Design the shaft that makes two gear discs orbit the same way, half a turn apart. Three work in parallel in each gearhead. Heights z run from the output end.
- Tapered bearings, 15 mm bore, at z 17 to 28 and 54 to 65; 1 mm washers fill the gaps to the discs. The upper bearing goes on last, from the gear end.
- Discs at z 29 to 41 and 41 to 53, each on a needle cage of 20 mm bore that runs directly on the shaft; orbit radius 1.25 mm.
- A driving gear, 7 mm wide, at z 79 to 86, held both ways along the shaft and in fixed time with the orbits.
- Nothing above z 92.
- 3 N m rated, 15 N m in a stop; up to 13 kN on each disc's seat then.
- 3,000 a year, in grease.

The needles run on the shaft itself, so it needs a hard skin over a tough core: 16MnCr5, turned, carburised and ground. Neck and spline stay soft.

Two 20 mm eccentrics stand 1.25 mm off the axis on opposite sides. At their nearest they still rise 1.25 mm above the 15 mm journals, so the washers have a shoulder all round.

The gear end carries an 18-tooth spline, 14 mm over its tips, and the upper bearing slides over it to its seat. One tooth lies in line with the throw on every shaft, which times the gear. Two grooves take circlips each side of the gear.

Below the spline a 10.6 mm neck lets the hob run out. It is the weakest section in torsion, at 16 × 15,000 / (π × 10.6³) = 64 MPa in a stop.

CAD program (FreeCAD, mm):

```python
"""Crankshaft."""

from math import acos, cos, degrees, hypot, radians, sin, tan

import FreeCAD as App
import Part
from FreeCAD import Vector

PRESSURE_ANGLE = 20
SPLINE_MODULE, SPLINE_TEETH, SPLINE_D = 0.7, 18, 14  # crank ends
THROW = 1.25
LEAD, BREAK = 0.5, 0.3  # lead-in chamfer, broken edge
SNUG = 0.01
MAIN_BEARING = (165, 190, 15)  # angular contact, 40 degrees; a reducer bearing made to order, outside the ISO series: run-out to class P5 of ISO 492, widths 0/-0.05
CRANK_BEARING = (15, 35, 11.75)  # ISO 355 30202
NEEDLE_CAGE = (20, 26, 12)  # DIN 5405 K20x26x12
CRANK_CLIP = (13.4, 17.4, 1)  # DIN 471 14, groove 13.4 x 1.1
CLIP_PLAY = 0.1
OUTER_MAIN_Z = 14
RING_Z0 = OUTER_MAIN_Z + MAIN_BEARING[2]
RING_W = 2 * NEEDLE_CAGE[2]
RING_Z1 = RING_Z0 + RING_W
CRANK_GEAR_Z, CRANK_GEAR_W = 79, 7
CRANK_Z0, CRANK_Z1 = 17, 89
CRANK_NECK_D, CRANK_NECK_Z = 10.6, 65  # under the spline's root, for the hob to run out
SPLINE_Z = 76.5


def polar(r, angle):
    return Vector(r * cos(radians(angle)), r * sin(radians(angle)), 0)


def evenly(count):
    return [360 * k / count for k in range(count)]


def chamfered(corners):
    """The corners of a section as plain points, each chamfer as two."""
    points = []
    for k, (r, z, *size) in enumerate(corners):
        if not size:
            points.append((r, z))
            continue
        for r1, z1, *_ in (corners[k - 1], corners[(k + 1) % len(corners)]):
            share = size[0] / hypot(r1 - r, z1 - z)
            points.append((r + (r1 - r) * share, z + (z1 - z) * share))
    return points


def half_section(corners):
    """The section to revolve about z."""
    points = [Vector(r, 0, z) for r, z in chamfered(corners)]
    return Part.Face(Part.makePolygon(points + points[:1]))


def tip_r(module, teeth):
    return module * (teeth / 2 + 1)


def tooth_flank(module, teeth, thinning, tip, count):
    """One flank of an involute tooth from root to tip, as (radius, degrees from the tooth's middle)."""
    angle = radians(PRESSURE_ANGLE)
    pitch_r = module * teeth / 2
    base_r, root_r = pitch_r * cos(angle), pitch_r - 1.25 * module
    half = 90 / teeth + degrees(tan(angle) - angle - thinning / (2 * pitch_r))
    start = max(base_r, root_r + 0.25 * module)
    flank = []
    for k in range(count + 1):
        r = start + (tip - start) * (k / count) ** 1.5
        roll = acos(base_r / r)
        flank.append((r, half - degrees(tan(roll) - roll)))
    return [(root_r, flank[0][1] + degrees(0.2 * module / root_r)), *flank]


def all_round(tooth, count):
    """The face inside one tooth's line, repeated round z."""
    return Part.Face(Part.Wire([edge.rotated(Vector(0, 0, 0), Vector(0, 0, 1), turn) for turn in evenly(count) for edge in tooth]))


def gear_outline(module, teeth, thinning, tip):
    """Involute teeth, the first on +x."""
    (root_r, root_angle), *flank = tooth_flank(module, teeth, thinning, tip, 4)
    rising = [polar(r, -a) for r, a in flank]
    falling = [polar(r, a) for r, a in reversed(flank)]
    rising_arcs, falling_arcs = (
        [Part.Arc(*side[k:k + 3]).toShape() for k in range(0, len(side) - 1, 2)] for side in (rising, falling))
    tooth = [
        Part.LineSegment(polar(root_r, -root_angle), rising[0]).toShape(),
        *rising_arcs,
        Part.Arc(rising[-1], polar(tip, 0), falling[0]).toShape(),
        *falling_arcs,
        Part.LineSegment(falling[-1], polar(root_r, root_angle)).toShape(),
        Part.Arc(polar(root_r, root_angle), polar(root_r, 180 / teeth), polar(root_r, 360 / teeth - root_angle)).toShape(),
    ]
    return all_round(tooth, teeth)


JOURNAL_R, ECCENTRIC_R = (CRANK_BEARING[0] + SNUG) / 2, NEEDLE_CAGE[0] / 2
CRANK_GROOVES = (CRANK_GEAR_Z - CRANK_CLIP[2] - CLIP_PLAY, CRANK_GEAR_Z + CRANK_GEAR_W)
CRANK_STEM = [
    (JOURNAL_R, CRANK_Z0, LEAD), (JOURNAL_R, CRANK_NECK_Z, LEAD), (CRANK_NECK_D / 2, CRANK_NECK_Z), (CRANK_NECK_D / 2, SPLINE_Z),
    (SPLINE_D / 2, SPLINE_Z), (SPLINE_D / 2, CRANK_Z1, LEAD)]


def tooth_gaps(module, teeth, thinning, length):
    """What the hob takes from a blank."""
    gear = gear_outline(module, teeth, thinning, tip_r(module, teeth) + 0.1).extrude(Vector(0, 0, length))
    return Part.makeCylinder(tip_r(module, teeth) + module, length).cut(gear)


crank = half_section([(0, CRANK_Z0), *CRANK_STEM, (0, CRANK_Z1)]).revolve(Vector(0, 0, 0), Vector(0, 0, 1), 360)

gaps = tooth_gaps(SPLINE_MODULE, SPLINE_TEETH, 0, CRANK_Z1 - SPLINE_Z)
crank = crank.cut(gaps.translated(Vector(0, 0, SPLINE_Z)))

for z in CRANK_GROOVES:
    width = CRANK_CLIP[2] + CLIP_PLAY
    groove = Part.makeCylinder(SPLINE_D, width, Vector(0, 0, z)).cut(
        Part.makeCylinder(CRANK_CLIP[0] / 2, width, Vector(0, 0, z)))
    crank = crank.cut(groove)

eccentrics = [
    Part.makeCylinder(ECCENTRIC_R, NEEDLE_CAGE[2], Vector(side * THROW, 0, z))
    for side, z in ((1, RING_Z0), (-1, RING_Z0 + NEEDLE_CAGE[2]))]
crank = crank.multiFuse(eccentrics).removeSplitter()

ends = [
    e for e in crank.Edges
    if isinstance(e.Curve, Part.Circle) and abs(e.Curve.Radius - ECCENTRIC_R) < 0.01
    and min(abs(e.Curve.Center.z - z) for z in (RING_Z0, RING_Z1)) < 0.01]
crank = crank.makeChamfer(BREAK, ends)

result = crank
Part.show(result)
```
